We need the link that carries a crank's angle up to the elbow of a large robot arm. It joins two parallel pins 950 mm apart. On each pin sits a needle bearing, 62 mm outside and 40 mm wide, with a 5 mm lip seal of the same outside diameter on either side; your part holds all three. Collars on the pin leave 50.6 mm between their rims for the eye.

The drive's peak is 8,900 N m. With the linkage at its flattest, the 350 mm crank has only 148 mm of lever left, so the bar sees 60 kN, push or pull. When the arm folds, the crank's pocket leaves 52 mm of radius round the eye and, from 130 mm beyond the pin, 36 mm on one side of the bar's centre line. The slot it swings in is 60 mm wide. Expect oil mist and dust. We build 1,500 a year.

Sixty kilonewtons in both directions makes this a strut as well as a tie, so I want an I-section. Sand-cast ductile iron gives it in one piece with the eyes, parted along the middle plane.

The shank is 68 mm deep and 46 mm thick, with a 15 mm recess in each face that leaves a 16 mm web. That is about 2,300 mm², so 60 kN gives 26 MPa. Sideways buckling over 950 mm would take roughly 600 kN, ten times the load.

The eyes are 50 mm wide, which holds bearing and seals in one straight bore and leaves 0.6 mm between the collars. Their 50 mm radius leaves 19 mm of wall round the bearing and clears the crank's pocket. The shank widens gradually into them. Only the eyes are machined: faces milled, bores ground for a tight outer ring. Each bore has a 0.5 mm lead-in on both faces, because a seal is pressed in from each side; with a lead-in on one face only, the sharp edge on the other would cut its seal.

CAD program (build123d, mm):

```python
"""Parallel bar."""

import functools
import math
from typing import NamedTuple
from build123d import *

PZ = (0, 0, 1)
NZ = (0, 0, -1)
PITCH = {3: 0.5, 4: 0.7, 5: 0.8, 6: 1, 8: 1.25, 10: 1.5, 12: 1.75, 16: 2, 20: 1.5, 35: 1.5, 36: 3}  # fine threads from M20 on
FLAT_HEAD = 11.2  # ISO 10642 M5
DRAFT = 1.5  # degrees, on sand-cast walls
LEAD_IN = 0.5  # chamfer on turned edges
TIGHT = 0.04  # a pressed shaft, over its hole
RING_FIT, LIGHT_FIT = 0.02, 0.01  # a journal, over its bearing's bore; light where the bearing's clearance can't be set
UNDER_SIZE = 0.03  # a hole or slot, under the dowel, key or ring that is pressed into it


class Cut(NamedTuple):
    """A machined hole: drill, spot (blind), countersunk, tap, ream, sink (flat-bottomed) or seat; a fine seat is bored or ground."""
    kind: str
    at: tuple
    way: tuple
    d: float
    depth: float
    fine: bool = False


def polar(r, angle, about=(0, 0)):
    return about[0] + r * math.cos(math.radians(angle)), about[1] + r * math.sin(math.radians(angle))


def heading(place, way):
    return tuple(round(v, 9) for v in (place * Pos(way)).position - place.position)


def facing(point, way, x=None):
    return Plane(origin=point, x_dir=x, z_dir=way).location


LOWER_ARM = 950
BEARINGS = {  # bore, outside, width, kind
    "32932": (160, 220, 38, "taper roller"), "32926": (130, 180, 32, "taper roller"), "32924": (120, 165, 29, "taper roller"),
    "32914": (70, 100, 20, "taper roller"), "33010": (50, 80, 24, "taper roller"), "33108": (40, 75, 26, "taper roller"),
    "32007": (35, 62, 18, "taper roller"), "33005": (25, 47, 17, "taper roller"), "32004": (20, 42, 15, "taper roller"),
    "61926": (130, 180, 24, "sealed ball"), "NA4904": (20, 37, 17, "needle roller"),
    "NA4908": (40, 62, 22, "needle roller"), "NA5908": (40, 62, 30, "needle roller"), "NA6908": (40, 62, 40, "needle roller"),
}


def housed(bearing, aluminium=False):
    """Diameter and depth of an outer ring's seat: N7 for a cup and K6 for needles, both tighter in aluminium to hold when hot; H6 for the ball bearing, which floats."""
    _, d, wide, kind = BEARINGS[bearing]
    return round(d - {"taper roller": 2 * TIGHT if aluminium else UNDER_SIZE, "needle roller": RING_FIT if aluminium else LIGHT_FIT, "sealed ball": -RING_FIT}[kind], 2), wide


BAR_HALF = 25
BAR_EYE = 50
BAR_DEEP = 68


def outline(corners):
    """A face through corners (x, y) or (x, y, radius)."""
    stations = []
    for k, corner in enumerate(corners):
        here = Vector(*corner[:2])
        if len(corner) == 2:
            stations.append([here])
            continue
        back, on = ((Vector(*c[:2]) - here).normalized() for c in (corners[k - 1], corners[(k + 1) % len(corners)]))
        half = math.acos(back.dot(on)) / 2
        reach = corner[2] / math.tan(half)
        stations.append([here + back * reach, here + (back + on).normalized() * corner[2] * (1 / math.sin(half) - 1), here + on * reach])
    return joined(stations)


def joined(stations):
    edges = []
    for here, following in zip(stations, stations[1:] + stations[:1]):
        if len(here) == 3:
            edges.append(Edge.make_three_point_arc(*here))
        elif len(here) > 3:
            edges.append(Edge.make_spline(here))
        if (following[0] - here[-1]).length > 1e-6:
            edges.append(Edge.make_line(here[-1], following[0]))
    face = Face(Wire(edges))
    return face if face.normal_at().Z > 0 else -face


def belt(circles, inset=0):
    """The face inside a belt laid anticlockwise round circles (x, y, r); it passes inside those with a negative r."""
    circles = [(x, y, r - inset) for x, y, r in circles]
    normals = [math.degrees(math.atan2(b[1] - a[1], b[0] - a[0]) - math.acos((a[2] - b[2]) / math.dist(a[:2], b[:2]))) for a, b in zip(circles, circles[1:] + circles[:1])]
    stations = []
    for k, (x, y, r) in enumerate(circles):
        wrap = (normals[k] - normals[k - 1]) % 360 - 360 * (r < 0)
        stations.append([Vector(*polar(r, normals[k - 1] + wrap * f, (x, y))) for f in (0, 0.5, 1)])
    return joined(stations)


def pad(face, z0, z1, draft=0, place=Location(), mode=Mode.ADD):
    """Extrudes a sketch from z0 to z1, narrowing by the draft."""
    sketch = place * Pos(0, 0, z0) * (face if z1 > z0 else -face)
    return extrude(sketch, abs(z1 - z0), dir=sketch.normal_at(), taper=draft, mode=mode)


def spin(profile, place=Location(), mode=Mode.ADD):
    """Revolves corners (r, z) or (r, z, radius) about the Z axis of place."""
    return revolve(place * Plane.XZ.location * outline(profile), Axis(place.position, heading(place, PZ)), mode=mode)


def barrel(at, r, half, edge=4):
    """A boss through the parting plane, drafted both ways."""
    spin([(0, -half), (r, -half, edge), (r + half * math.tan(math.radians(DRAFT)), 0), (r, half, edge), (0, half)], Pos(*at))


def tap_drill(cut):
    """Diameter and full depth of the hole under a thread."""
    return round((cut.d - PITCH[cut.d]) * 20) / 20, cut.depth + 2 * PITCH[cut.d]


def machine(cuts):
    """Takes the holes out of the part that is being built."""
    tools = []
    for cut in cuts:
        r = cut.d / 2
        profile = [(0, 0), (r, 0), (r, cut.depth), (0, cut.depth)]
        if cut.kind in ("tap", "ream"):
            d, deep = tap_drill(cut) if cut.kind == "tap" else (round(cut.d) - 0.25, cut.depth + 1)
            profile[3:] = [(d / 2, cut.depth), (d / 2, deep), (0, deep + 0.3 * d)]
        elif cut.kind == "seat":
            profile[1:2] = [(r + LEAD_IN, 0), (r, LEAD_IN)]
        elif cut.kind == "spot":
            profile[3] = (0, cut.depth + 0.3 * cut.d)
        elif cut.kind == "countersunk":
            profile[1:2] = [(FLAT_HEAD / 2, 0), (r, FLAT_HEAD / 2 - r)]
        tools.append(facing(cut.at, cut.way) * Solid.revolve(Plane.XZ.location * outline(profile), 360, Axis.Z))
    if tools:
        add(tools, mode=Mode.SUBTRACT)


def fine_seat(at, way, d, depth):
    return [Cut("seat", tuple(at), tuple(way), d, depth, fine=True)]


# Each bore is cut from both faces, for a lead-in at each: a seal is pressed in from either side
PARALLEL_BAR_CUTS = [cut for y in (0, LOWER_ARM) for z, way in ((BAR_HALF, NZ), (-BAR_HALF, PZ)) for cut in fine_seat((0, y, z), way, housed("NA6908")[0], 2 * BAR_HALF + 1)]


@functools.cache
def parallel_bar_skin():
    edge = BAR_DEEP / 2
    shank = [(BAR_EYE - 3, 0), (edge, 120, 200), (edge, LOWER_ARM - 120, 200), (BAR_EYE - 3, LOWER_ARM)]
    with BuildPart() as bar:
        pad(outline(shank + [(-x, *rest) for x, *rest in shank[::-1]]), 0, BAR_HALF - 2, 3)
        fillet([e for e in bar.edges().group_by(Axis.Z)[-1] if abs(e.center().X) > 1], 4)
        pad(belt([(0, 105, 15), (0, LOWER_ARM - 105, 15)]), BAR_HALF - 2, 8, 15, mode=Mode.SUBTRACT)
        mirror(about=Plane.XY)
        for y in (0, LOWER_ARM):
            barrel((0, y), BAR_EYE, BAR_HALF, 2)
    return bar.part


skin = parallel_bar_skin()
room = None
cuts = PARALLEL_BAR_CUTS

with BuildPart() as piece:
    add(skin)
    if room:
        add(room, mode=Mode.SUBTRACT)
    machine(cuts)

result = piece.part
```
